This shaft takes a motor's torque from its rotor disc into a planetary gear. Heights run forward from the disc's rear face.
- Disc: 10 mm bore from 2 to 8.2, with a 3 × 3 × 6 key. A washer at 0 to 2 and an M3 screw hold it on.
- The screw clamps disc, a bearing's inner ring and a 10.3 mm bore washer, which ends at 9.3, against the shaft.
- Four 21-tooth planets, module 0.6, 20°, at radius 13.2 and heights 9.7 to 13.7; 0.036 mm backlash, half of it already in their teeth.
- A thrust washer rests on the shaft at 13.6.
- From 14.2 to 28.6 it runs inside a 6.1 mm bore.
- A 4 × 9 × 4 bearing carries its front end at 29 to 33.
- The fitter screws a guide bar to the rear end, in line with the shaft.
- 2.25 N m peak, 2,560 rpm; 600 a year.

The centre distance gives a sun of 23 teeth, and I cut it into the shaft itself. A separate gear would need its own key in a 12.3 mm root circle. The sun is also the shoulder that the end screw clamps against.

Behind it a 9.97 mm seat, 7 mm long, slips into the disc. It ends 0.3 mm short of the end washer, so the screw clamps the disc and not the shaft. The keyseat is open at the end, so the key goes in after the disc. The M3 thread starts in a 4.6 mm cone, which centres the guide bar.

In front, the stem carries no torque, only its share of the rotor's side load. It can therefore be 6 mm and pass the 6.1 mm bore. It ends in a 4.005 mm journal, a light press in the front bearing.

The root circle is larger than both neighbours, so the hob runs clear. The steel is 16MnCr5, case-hardened clear of the thread, with both seats ground.

CAD program (CadQuery, mm):

```python
"""Rotor shaft, with z = 0 at its rear end and +z forward.

That end lies 2.3 mm in front of the disc's rear face, from which the names in _Z are measured.
"""

import math
import cadquery as cq

WIDTH = 38
FIT = 0.03  # off a shaft that slips into its bore
LIGHT_PRESS = 0.005
CLAMP_GAP = 0.3  # a shaft or hub ends this much short, so that the screw clamps what sits on it
EDGE, LEAD = 0.3, 0.5  # broken edge, lead-in
PITCH = {2.5: 0.45, 3: 0.5, 4: 0.7}  # metric coarse threads
RUN_OUT = 1.2  # drilled beyond a thread
OUTPUT_BEARING, BEARING_SPAN = (35, 44, 5), 14  # 6707, clearance C3; from one to the other
PRELOAD_SHIM = (35.3, 37.5, 0.2)  # its thinnest grade; picked in steps of 0.01 to take up the gauged pair's width tolerance and axial play
PILOT_BEARING = (4, 9, 4)  # 684-ZZ
SUN_WASHER = (6.7, 10, 0.5)
KEY_W, KEY_L = 3, 6  # DIN 6885 A 3x3
KEY_SEAT = 1.8
SCREW_D = 3
MODULE, PRESSURE_ANGLE, ROOT_FILLET = 0.6, 20, 0.2
SUN_TEETH = 23
BACKLASH = 0.018  # off each tooth: with the planets' play on their pins, just under 15 arc-minutes at the output
SUN_D = MODULE * (SUN_TEETH + 2)
END_PLAY = 0.1  # beside each planet and floating washer
SEAL_LAND = 4  # the output's seal stops on the outer ring of the front 6707
FLANGE_T = OUTPUT_BEARING[2] + SEAL_LAND
CAGE_LIP = 0.8
CAGE_L = CAGE_LIP + PRELOAD_SHIM[2] + BEARING_SPAN
NEST_DEPTH = 3.8
INPUT_RING_L = KEY_L
CARRIER_T = 3
CARRIER_WASHER = (18, 32.2, 0.5)
STEM_D = 6  # the rotor shaft where it runs through the second sun
COVER_LIP_D = 22
THRUST_PLATE = (COVER_LIP_D, 47.6, 0.5)
FLANGE_Z = WIDTH - FLANGE_T
HOUSING_Z = FLANGE_Z - BEARING_SPAN
CAGE_Z = FLANGE_Z - CAGE_L
INPUT_RING_Z = HOUSING_Z - INPUT_RING_L
THRUST_Z = INPUT_RING_Z - THRUST_PLATE[2]
CARRIER_WASHER_Z = CAGE_Z + NEST_DEPTH - CARRIER_WASHER[2]
CARRIER_Z = CARRIER_WASHER_Z - END_PLAY - CARRIER_T
SUN_WASHER_Z = CARRIER_Z - END_PLAY - SUN_WASHER[2]
SHAFT_D = 10
END_WASHER_T = 2
BEARING_WASHER = (10.3, 17.5, 0.8)
SHAFT_Z = END_WASHER_T + CLAMP_GAP
SEAT_L, SHAFT_THREAD = THRUST_Z + BEARING_WASHER[2] - SHAFT_Z, 7
FIRST_SUN_L = SUN_WASHER_Z - SHAFT_Z - SEAT_L
GUIDE_CONE_D = 4.6  # centres the fitter's guide bar, which is screwed on and lengthens the seat by 25 while the bell goes on
STEM_END = FLANGE_Z - SHAFT_Z
SHAFT_L, PILOT_JOURNAL_D = STEM_END + PILOT_BEARING[2], PILOT_BEARING[0] + LIGHT_PRESS
SHAFT_KEYSEAT = (SHAFT_D / 2 - KEY_SEAT, 0, 2 * KEY_L)  # open at the shaft's end
SHAFT_OUT = [(SHAFT_D - FIT, 0, EDGE), (SHAFT_D - FIT, SEAT_L), (SUN_D, SEAT_L), (SUN_D, SEAT_L + FIRST_SUN_L, EDGE), (STEM_D, SEAT_L + FIRST_SUN_L, EDGE),
             (STEM_D, STEM_END, EDGE), (PILOT_JOURNAL_D, STEM_END), (PILOT_JOURNAL_D, SHAFT_L, LEAD)]
SHAFT_IN = [(0, 0), (0, SHAFT_L)]


def polar(radius, angle):
    return radius * math.cos(math.radians(angle)), radius * math.sin(math.radians(angle))


def chamfered(outside, inside):
    """The two contours as one loop of (diameter, z) points, each chamfer worked out into its two ends."""
    loop = [*outside, *reversed(inside)]
    points = []
    for k, (d, z, *chamfer) in enumerate(loop):
        ends = []
        for d1, z1, *_ in (loop[k - 1], loop[(k + 1) % len(loop)]) if chamfer else ():
            share = chamfer[0] / math.hypot((d1 - d) / 2, z1 - z)
            ends.append((d + (d1 - d) * share, z + (z1 - z) * share))
        points += ends or [(d, z)]
    return points


def half_section(outside, inside):
    """The outline that a turned piece is revolved from."""
    return cq.Workplane("XZ").polyline([(d / 2, z) for d, z in chamfered(outside, inside)]).close()


def flank(teeth, inner_r, outer_r, thinner, steps=4):
    """One involute flank of the tooth on +x, from root to tip, as (radius, angle)."""
    pitch_r = MODULE * teeth / 2
    base_r = pitch_r * math.cos(math.radians(PRESSURE_ANGLE))
    involute = lambda r: math.sqrt((r / base_r) ** 2 - 1) - math.acos(base_r / r)
    half = (math.pi * MODULE / 2 - thinner) / (2 * pitch_r) + involute(pitch_r)
    start = max(inner_r, base_r)
    radii = [start + (outer_r - start) * (k / steps) ** 1.5 for k in range(steps + 1)]
    return [(r, math.degrees(half - involute(r))) for r in radii]


def toothed(teeth, inner_r, outer_r, thinner):
    """A wheel's outline, with a tooth on +x."""
    side, step = flank(teeth, inner_r, outer_r, thinner), 360 / teeth
    foot, tip = side[0][1], side[-1][1]
    spread = math.degrees(ROOT_FILLET / inner_r)
    root_r, root_angle = inner_r + 0.4 * ROOT_FILLET, foot + 0.3 * spread
    wheel = cq.Workplane("XY").moveTo(*polar(inner_r, -foot - spread))
    for at in (k * step for k in range(teeth)):
        rising = [polar(r, at - a) for r, a in side]
        falling = [polar(r, at + a) for r, a in reversed(side)]
        wheel = (
            wheel.threePointArc(polar(root_r, at - root_angle), rising[0])
            .spline(rising[1:], includeCurrent=True)
            .threePointArc(polar(outer_r, at), polar(outer_r, at + tip))
            .spline(falling[1:], includeCurrent=True)
            .threePointArc(polar(root_r, at + root_angle), polar(inner_r, at + foot + spread))
            .threePointArc(polar(inner_r, at + step / 2), polar(inner_r, at + step - foot - spread))
        )
    return wheel.close()


def tooth_gaps(teeth, z, length):
    """What the hob takes from a sun or planet, from height z."""
    pitch_r = MODULE * teeth / 2
    wheel = toothed(teeth, pitch_r - 1.25 * MODULE, pitch_r + 1.1 * MODULE, BACKLASH).extrude(length)
    return cq.Workplane("XY").circle(pitch_r + 2 * MODULE).extrude(length).cut(wheel).translate((0, 0, z))


def keyseat(floor_r, z, length):
    """A round-ended seat about height z, sketched on its floor and facing out."""
    return cq.Workplane("YZ", origin=(floor_r, 0, z)).slot2D(length, KEY_W, 90)


shaft = (
    half_section(SHAFT_OUT, SHAFT_IN)
    .revolve(360, (0, 0, 0), (0, 1, 0))
    .cut(tooth_gaps(SUN_TEETH, SEAT_L, FIRST_SUN_L))
    .cut(keyseat(*SHAFT_KEYSEAT).extrude(KEY_W))
    .faces("<Z").workplane(origin=(0, 0, 0))
    .cskHole(SCREW_D, GUIDE_CONE_D, 90, SHAFT_THREAD)
    .faces("<Z").workplane(origin=(0, 0, 0))
    .hole(SCREW_D - PITCH[SCREW_D], SHAFT_THREAD + RUN_OUT)
)

result = shaft
```
